A drone's solution tank needs three inner walls, at its middle and 72 mm to either side. One design for all, 150 a year. They must tie lid to floor and stop the liquid surging.

The tank is 0.8 mm 5052 aluminium, 330 mm wide and 256 mm long. Heights are from the underside of its keel, which is flat for 30 mm; the floor then rises at 12° each side. The lid lies on top at 84 mm and has openings for ties centred at x = ±40 and ±120, each up to 30 mm long.

Pressure is 0.1 bar, 0.15 at relief. An 8 mm suction tube crosses one wall at x = 82.8, 38.8 mm up, at 55° to the tank's length. Liquid must reach the keel's middle from every bay, and air must pass on top.

Each wall holds down a strip of lid 72 mm wide. At relief that is 0.015 × 72 × 330 = 356 N, or about 5 MPa in four tabs 30 mm wide, so 0.6 mm sheet will do. The tabs rise 0.8 mm, flush with the lid's top, and can be welded from outside after the tank is closed.

The outline follows the inside of the trough. A cut-out of 10 mm radius at the keel passes liquid, and three along the top pass air. Two more clear the bends where floor and sides meet.

The suction tube crosses at a slant, so its slot is 24 mm wide, open at the bottom, and reaches 50.8 mm above the keel's underside. I cut it on both sides, and the piece then fits either way round. There are two 44 mm holes near the middle. It is laser-cut from 5052, like the tank, for welding.

The model, in FreeCAD:

```python
"""Tank baffle. Ties lid to floor against the pressure, and stops the slosh; solution passes at the keel, air under the lid, and the pick-up by a slot."""

import math
import FreeCAD as App
import Part
from FreeCAD import Vector

SIDE_Z = 628
CLAMP_RISE = 12.5
BEND_R = 1
PLATE_T = 1.5
LOWER_Z = SIDE_Z - CLAMP_RISE - PLATE_T
TANK_W = 330
TANK_T = 0.8
TANK_H = 84
KEEL_W = 30
FLOOR_SLOPE = 12
BAFFLE_T, BAFFLE_YS, BAFFLE_TAB, BAFFLE_TAB_XS = 0.6, (-72, 0, 72), 30, (-120, -40, 40, 120)
TANK_TOP = LOWER_Z - TANK_T
KEEL_Z = TANK_TOP - TANK_H
PORT_X = 110
OUTLET_Z = 568
PICK_UP_D = 8
PICK_UP_TURN = 55
MOUTH_Y = -14
SIGNS = (-1, 1)
SLOPE, TURN = math.radians(FLOOR_SLOPE), math.radians(PICK_UP_TURN)
PICK_UP_CORNER = MOUTH_Y - PORT_X / math.tan(TURN)


def trough(inset):
    """The tank's section, so far inside its outer face; the keel's underside is y = 0."""
    half, keel = TANK_W / 2 - inset, KEEL_W / 2 - inset * math.tan(SLOPE / 2)
    right = [(keel, inset), (half, inset + (half - keel) * math.tan(SLOPE)), (half, TANK_H)]
    points = [Vector(x, y, -BAFFLE_T / 2) for x, y in right + [(-x, y) for x, y in right[::-1]]]
    plate = Part.Face(Part.makePolygon(points + points[:1])).extrude(Vector(0, 0, BAFFLE_T))
    bends = [e for e in plate.Edges if e.BoundBox.ZLength > BAFFLE_T / 2 and e.CenterOfMass.y < TANK_H - 1]
    return plate.makeFillet(BEND_R + TANK_T - inset, bends)


def hole(x, y, radius):
    return Part.makeCylinder(radius, 2 * BAFFLE_T, Vector(x, y, -BAFFLE_T))


def slot(x, top, radius):
    """A slot open at the floor, its round end centred at y = top."""
    z = -BAFFLE_T
    a, b = Vector(x - radius, 0, z), Vector(x - radius, top, z)
    c, d = Vector(x + radius, top, z), Vector(x + radius, 0, z)
    wire = Part.Wire([
        Part.LineSegment(a, b).toShape(),
        Part.Arc(b, Vector(x, top + radius, z), c).toShape(),
        Part.LineSegment(c, d).toShape(),
        Part.LineSegment(d, a).toShape(),
    ])
    return Part.Face(wire).extrude(Vector(0, 0, 2 * BAFFLE_T))


crossing, chine = PORT_X - (BAFFLE_YS[0] - PICK_UP_CORNER) * math.tan(TURN), (TANK_W - KEEL_W) / 2 * math.tan(SLOPE)

tabs = [
    Part.makeBox(BAFFLE_TAB, 2 * TANK_T, BAFFLE_T, Vector(x - BAFFLE_TAB / 2, TANK_H - TANK_T, -BAFFLE_T / 2))
    for x in BAFFLE_TAB_XS
]
part = trough(TANK_T).multiFuse(tabs).removeSplitter()

cuts = [hole(x, y, 10) for x, y in [(0, 0), (0, TANK_H)] + [(s * TANK_W / 2, y) for s in SIGNS for y in (chine, TANK_H)]]
cuts += [slot(s * crossing, OUTLET_Z - KEEL_Z, 3 * PICK_UP_D / 2) for s in SIGNS]
cuts += [hole(x, 0.55 * TANK_H, 22) for x in BAFFLE_TAB_XS[1:3]]

result = part.cut(cuts).removeSplitter()
Part.show(result)
```
